At the rear end of a quadcopter, one part is to carry the battery plug, a satellite receiver and two video antennas. Datum: midway between two posts, on the face they stand on; y forward, z up.

- Posts: 5 mm across, 21.5 mm high, at x = ±15.3. The 2.5 mm top deck lies on them. M3 screws come from above through this part and the deck.
- The deck must come off alone, with this part left standing.
- Plug: XT60 panel type, mouth 15.8 x 8.2 mm, screws 20.5 mm apart, pulled by hand.
- Receiver: 20 x 20 x 6.5 mm, with a view of the sky.
- Antennas: 100 mm, at clearly different angles, on RP-SMA sockets with 6.35 mm thread and 8 mm hexagon.
- Leads run forward.
- Propeller discs leave 28 mm each side of the centre.
- These items weigh 36 g: 2.3 N at full thrust.
- 2,000 a year.

Plug, receiver and antennas face three directions, with pockets inside and out. A mould would need slides along every one of them, so I sinter the part in PA12 and dye it black. It is a shell of 1.8 mm, open to the front for the leads and to let the powder out.

Sleeves with 5.4 mm bores stand over the posts, and 4.5 mm lugs reach over the deck. The slot between them opens at 2 degrees, so the deck slides in with its far end raised and comes out the same way.

The plug's face slopes 41 degrees, within easy reach of a hand. Below it the receiver lies in a 20.6 mm pocket on a 38 degree slope. The antennas rise at 52 and 15.5 degrees. Their panel nuts sit in 11 mm wells, and hexagonal pockets behind the wall keep the sockets from turning while an antenna is screwed on.

The model, in FreeCAD:

```python
"""Tail. x, y and z run as in the brief, but the origin is the aircraft's, on the ground: the brief's datum lies at (0, -60.8, 21.5)."""

import math
import FreeCAD as App
import Part
from FreeCAD import Vector

FOOT_H = 13
ARM_T = 6
CLAMP_T = 2.5
TOP_T = 2.5
DECK_GAP = 30
FLOOR = FOOT_H
ARM_TOP = FLOOR + ARM_T
CLAMP_TOP = ARM_TOP + CLAMP_T  # the face on which the posts stand
CEILING = FLOOR + DECK_GAP
DECK = CEILING + TOP_T
M3_CLEAR = 3.2
TAIL_POST = (15.3, -60.8)
POST_D = 5
EYE_BORE = POST_D + 0.2
TAIL_WALL, TAIL_LUG, SLEEVE_D = 1.8, 4.5, 7.4
TAIL_PLAY = 0.4  # above the sleeves, so that the top plate seats on its standoffs
DECK_HINGE, DECK_SWING = -63, 2  # the top plate goes in under the lugs with its nose raised this far, about the back of the last standoffs
PLUG_AT, PLUG_SLOPE = (-77.6, 56.3), 41
SLOPE_AT, SLOPE = (-105.2, 27.3), 38
TIP_AT, TIP_SLOPE = (-111.3, 14.6), 74.5
GPS_ALONG, GPS_SINK, GPS_W, GPS_H = 17, 0.5, 20, 6.5
GPS_RELIEF, GPS_LIP, GPS_NOTCH = 1, 10, (8, 2.2)
PLUG_SCREWS = 20.5
PLUG_W = 15.8
PLUG_H = 8.2
SMA_HOLE = 6.7
SMA_AF = 8
SMA_WALL = 2
SMA_WELL, SMA_SINKS = 11, (3.4, 2.3)  # the panel nuts lie in wells, upper and lower
TAIL_PLAN = [(19.8, -63), (18, -82), (14.6, -99.8), (7.4, -107.8), (7, -116)]
TAIL_FACE = [13.3, 13.3, 14.2, 16, 12, 4.5]  # half the width of the back between its bevels, from the top down
TAIL_WINDOW = [(-65.3, 33.8), (-65.3, 44.5), (-72, 45.3), (-78.8, 39)]
TAIL_GILLS = [(-68.8, 30), (-74.3, 31.5), (-79.8, 33)]


def both(points):
    """Each place and its mirror image."""
    return [(side * x, y) for x, y in points for side in (-1, 1)]


def whole(half):
    """The closed outline of which half is the right side."""
    return [*half, *[(-x, y) for x, y in reversed(half) if x]]


def turned(point, angle, about=(0, 0)):
    c, s = math.cos(math.radians(angle)), math.sin(math.radians(angle))
    return (about[0] + point[0] * c - point[1] * s, about[1] + point[0] * s + point[1] * c)


def closed(points):
    """The closed wire through the points."""
    return Part.makePolygon([*points, points[0]])


def outline(points, radius=0, grow=0):
    """A polygon, grown or shrunk; its corners are all rounded to the given radius."""
    area = sum(a[0] * b[1] - a[1] * b[0] for a, b in zip(points, [*points[1:], points[0]]))
    corners = [Vector(x, y, 0) for x, y in (points if area > 0 else points[::-1])]
    if grow:
        sides = [(b - a).normalize() for a, b in zip(corners, [*corners[1:], corners[0]])]
        normals = [Vector(d.y, -d.x, 0) for d in sides]
        corners = [p + (m + n) * (grow / (1 + m.dot(n))) for p, m, n in zip(corners, [normals[-1], *normals[:-1]], normals)]
    if not radius:
        return Part.Face(closed(corners))
    arcs = []
    for before, p, after in zip([corners[-1], *corners[:-1]], corners, [*corners[1:], corners[0]]):
        u, v = (before - p).normalize(), (after - p).normalize()
        half = u.getAngle(v) / 2
        reach = radius / math.tan(half)
        middle = (u + v).normalize() * (radius / math.sin(half) - radius)
        arcs.append((p + u * reach, p + middle, p + v * reach))
    edges = []
    for k, arc in enumerate(arcs):
        edges.append(Part.LineSegment(arcs[k - 1][2], arc[0]).toShape())
        edges.append(Part.Arc(*arc).toShape())
    return Part.Face(Part.Wire(edges))


def placed(shape, placement):
    return shape.transformed(placement.toMatrix())


def slot(at, length, width, angle=0):
    r = width / 2
    h = length / 2 - r
    wire = Part.Wire([
        Part.LineSegment(Vector(-h, -r, 0), Vector(h, -r, 0)).toShape(),
        Part.Arc(Vector(h, -r, 0), Vector(h + r, 0, 0), Vector(h, r, 0)).toShape(),
        Part.LineSegment(Vector(h, r, 0), Vector(-h, r, 0)).toShape(),
        Part.Arc(Vector(-h, r, 0), Vector(-h - r, 0, 0), Vector(-h, -r, 0)).toShape(),
    ])
    return placed(Part.Face(wire), App.Placement(Vector(at[0], at[1], 0), App.Rotation(Vector(0, 0, 1), angle)))


def disc(at, diameter):
    return Part.Face(Part.Wire([Part.makeCircle(diameter / 2, Vector(at[0], at[1], 0))]))


def up(sketch, z0, z1):
    """Extrudes a plan (x, y) from z0 to z1."""
    return sketch.translated(Vector(0, 0, z0)).extrude(Vector(0, 0, z1 - z0))


def across(sketch, x0, x1):
    """Extrudes a side view (y, z) from x0 to x1."""
    plane = App.Placement(Vector(x0, 0, 0), App.Rotation(Vector(1, 1, 1), 120))
    return placed(sketch, plane).extrude(Vector(x1 - x0, 0, 0))


def along(sketch, y0, y1):
    """Extrudes a front view (x, z) from y0 to y1."""
    plane = App.Placement(Vector(0, y0, 0), App.Rotation(Vector(1, 0, 0), 90))
    return placed(sketch, plane).extrude(Vector(0, y1 - y0, 0))


def box(x0, x1, y0, y1, z0, z1):
    return Part.makeBox(x1 - x0, y1 - y0, z1 - z0, Vector(x0, y0, z0))


def hexagon(across_flats):
    return outline([turned((across_flats / math.sqrt(3), 0), 60 * k) for k in range(6)])


def on_slope(at, slope, down=0, out=0):
    """(y, z) of a place on one of the tail's rear faces: down the face from at, and out from it."""
    c, s = math.cos(math.radians(slope)), math.sin(math.radians(slope))
    return (at[0] - down * c - out * s, at[1] - down * s + out * c)


def facing(at, slope, down=0, out=0):
    """That place, with z out of the face and y up it."""
    return App.Placement(Vector(0, *on_slope(at, slope, down, out)), App.Rotation(Vector(1, 0, 0), slope))


PLUG_FACE, GPS_FACE = facing(PLUG_AT, PLUG_SLOPE), facing(SLOPE_AT, SLOPE, -GPS_ALONG, -GPS_SINK)
ANTENNA_FACES = [facing(SLOPE_AT, SLOPE, 0, -SMA_SINKS[0]), facing(TIP_AT, TIP_SLOPE, 0, -SMA_SINKS[1])]


def plug_outline(grow=0):
    w, h = PLUG_W / 2, PLUG_H / 2
    return outline([(-w, -h), (w - 2.6, -h), (w, -1.5), (w, 1.5), (w - 2.6, h), (-w, h)], 0.6, grow)


def make_tail():
    brow, chin = on_slope(PLUG_AT, PLUG_SLOPE, -5.6), on_slope(PLUG_AT, PLUG_SLOPE, 5.6)
    shoulder, neck = on_slope(SLOPE_AT, SLOPE, -28.6), on_slope(SLOPE_AT, SLOPE, 5.1)
    tip, heel = on_slope(TIP_AT, TIP_SLOPE, 6.2), on_slope(TIP_AT, TIP_SLOPE, 6.2, -6)
    front, lug_top = TAIL_PLAN[0][1], DECK + TAIL_LUG
    side = [(front, CLAMP_TOP + 1), (front, DECK), (-65, lug_top), (-70.3, brow[1]), brow, chin, shoulder, neck, tip, heel, (-105, 18.5), (-101.5, 24.5), (-84, 32), (-81, 25)]
    room = [(-55, 15), (-55, CEILING), (-65.3, CEILING), (-65.3, 48.2), (-71.3, brow[1] - TAIL_WALL), on_slope(PLUG_AT, PLUG_SLOPE, -4.9, -TAIL_WALL), on_slope(PLUG_AT, PLUG_SLOPE, 4.7, -TAIL_WALL),
            on_slope(SLOPE_AT, SLOPE, -29.4, -TAIL_WALL), on_slope(SLOPE_AT, SLOPE, -8, -TAIL_WALL), on_slope(SLOPE_AT, SLOPE, -6.7, -SMA_WALL - SMA_SINKS[0]),
            on_slope(SLOPE_AT, SLOPE, 3.5, -SMA_WALL - SMA_SINKS[0]), (-100, 15)]
    lean = [(20, 0), (20, DECK), (14.8, brow[1] + 0.5)]
    edge = list(zip(TAIL_FACE, [(front, brow[1]), brow, chin, shoulder, on_slope(SLOPE_AT, SLOPE, -5), on_slope(SLOPE_AT, SLOPE, 6.5)]))

    def bevels(inset):
        """What the bevels along both edges of the back take away."""
        wedge = lambda s, w, y, z: closed([Vector(s * (w - inset + dx), y + depth * 0.7, z - depth * 0.7) for dx, depth in ((-1, -1), (6, 6), (6, -1))])
        return [Part.makeLoft([wedge(s, w, *at) for w, at in edge], True, True) for s in (-1, 1)]

    tail = across(outline(side), -21, 21)
    tail = tail.common(up(outline(whole(TAIL_PLAN)), 0, 65))
    tail = tail.common(along(outline(whole(lean)), -120, -55))
    for bevel in bevels(0):
        tail = tail.cut(bevel)

    # rounded corners at the tip
    for s in (-1, 1):
        sides = Part.makePolygon([Vector(s * x, y, 0) for x, y in [(4.2, -0.1), (4.2, -1), (13, -1), (13, 10), (7.3, 10), (7.3, 3)]])
        diagonal = 3.1 * math.sqrt(0.5)
        arc = Part.Arc(Vector(s * 7.3, 3, 0), Vector(s * (4.2 + diagonal), 3 - diagonal, 0), Vector(s * 4.2, -0.1, 0))
        corner = Part.Face(Part.Wire([*sides.Edges, arc.toShape()]))
        tail = tail.cut(placed(up(corner, -9, 1), facing(TIP_AT, TIP_SLOPE, 6.2)))

    hollow = across(outline(room), -21, 21)
    hollow = hollow.common(up(outline(whole([(TAIL_PLAN[0][0] + 0.9, -55), *TAIL_PLAN[1:]]), grow=-TAIL_WALL), 0, 65))
    hollow = hollow.common(along(outline(whole(lean), grow=-TAIL_WALL), -120, -55))
    for bevel in bevels(TAIL_WALL):
        hollow = hollow.cut(bevel)
    tail = tail.cut(hollow)

    # lugs on the top plate
    lugs = up(outline(whole([(TAIL_POST[0], -60.3), (19, -65.3)])), DECK, lug_top)
    for post in both([TAIL_POST]):
        lugs = lugs.fuse(up(disc(post, 9.2), DECK, lug_top))
    tail = tail.fuse(lugs.removeSplitter()).removeSplitter()
    tail = tail.cut(box(-8.5, 8.5, -66, -62.5, DECK, 48))

    for s, post in zip((-1, 1), both([TAIL_POST])):
        tail = tail.fuse(up(disc(post, SLEEVE_D), CLAMP_TOP, CEILING))
        tail = tail.fuse(up(outline([(s * x, y) for x, y in [(16.5, -61), (18.6, -61), (19.6, -63), (19.4, -65), (17.4, -65)]]), CLAMP_TOP + 1, CEILING))
        tail = tail.cut(up(disc(post, EYE_BORE + 0.2), CLAMP_TOP, CEILING))
        tail = tail.cut(up(disc(post, M3_CLEAR + 0.2), DECK, lug_top))
        strut = Part.makeLoft([closed([Vector(s * x, y, z - 1.5), Vector(s * (x - 2), y, z - 1.5), Vector(s * (x - 2), y, z + 1.5), Vector(s * x, y, z + 1.5)])
                               for x, y, z in [(18.7, -73, 27), (10, -101.5, 15.8), (6.9, -107, 14.6)]], True, True)
        tail = tail.fuse(strut)

    # slot for the top plate
    ramp = [turned(p, DECK_SWING, (DECK_HINGE, DECK)) for p in [(0, 0), (6, 0), (8, 1.5)]]
    tail = tail.cut(across(outline([(-65.3, CEILING - TAIL_PLAY), (-65.3, DECK), *ramp, (ramp[-1][0], CEILING - TAIL_PLAY)]), -21, 21))
    tail = tail.cut(across(outline(TAIL_WINDOW, 0.6), -22, 22))
    for at in TAIL_GILLS:
        tail = tail.cut(across(slot(at, 7, 2, 97), -22, 22))
    for k in range(6):  # vents in the front wall
        tail = tail.cut(along(slot(((k - 2.5) * 4.4, 55), 6, 1.7, 90), -71.5, -64))

    # pocket for the satellite receiver
    tail = tail.fuse(placed(box(-GPS_W / 2 - 1.4, GPS_W / 2 + 1.4, -GPS_W / 2 - 1.4, GPS_W / 2 + 0.3, -GPS_H - 1.2, -1), GPS_FACE))
    tail = tail.cut(placed(box(-GPS_W / 2 - 0.3, GPS_W / 2 + 0.3, -GPS_W / 2 - 0.3, GPS_W / 2 + 0.3, -GPS_H, 1), GPS_FACE))
    tail = tail.cut(placed(box(-5, 5, -3, GPS_W / 2 + 0.3, -GPS_H - 2, -1), GPS_FACE))
    # the rim is cut back at the corners, which leaves a lip on each side
    r = GPS_W / 2 + 0.3 + GPS_RELIEF
    relief = up(outline([(-r, -r), (r, -r), (r, r), (-r, r)], 1.5), GPS_SINK - GPS_RELIEF, 1)
    relief = relief.cut(box(-GPS_LIP / 2, GPS_LIP / 2, -GPS_W, GPS_W, -2, 2))
    relief = relief.cut(box(-GPS_W, GPS_W, -GPS_LIP / 2, GPS_LIP / 2, -2, 2))
    tail = tail.cut(placed(relief, GPS_FACE))
    tail = tail.cut(placed(box(-GPS_NOTCH[0] / 2, GPS_NOTCH[0] / 2, GPS_W / 2, GPS_W / 2 + 0.3 + GPS_NOTCH[1], -3, 2), GPS_FACE))

    tail = tail.cut(placed(up(plug_outline(0.25), -TAIL_WALL - 0.5, 1), PLUG_FACE))
    for x in (-PLUG_SCREWS / 2, PLUG_SCREWS / 2):
        tail = tail.cut(placed(up(disc((x, 0), 2.8), -TAIL_WALL - 0.5, 1), PLUG_FACE))

    for face in ANTENNA_FACES:
        tail = tail.fuse(placed(up(disc((0, 0), SMA_WELL + 1.4), -SMA_WALL - 2, 0), face))
    for socket in (
        up(disc((0, 0), SMA_HOLE), -SMA_WALL, 1),
        up(disc((0, 0), SMA_WELL), 0, max(SMA_SINKS) + 1),
        up(hexagon(SMA_AF + 0.4), -SMA_WALL - 7, -SMA_WALL),  # keeps the socket from turning
    ):
        for face in ANTENNA_FACES:
            tail = tail.cut(placed(socket, face))
    return tail.removeSplitter()


result = make_tail()
Part.show(result)
```
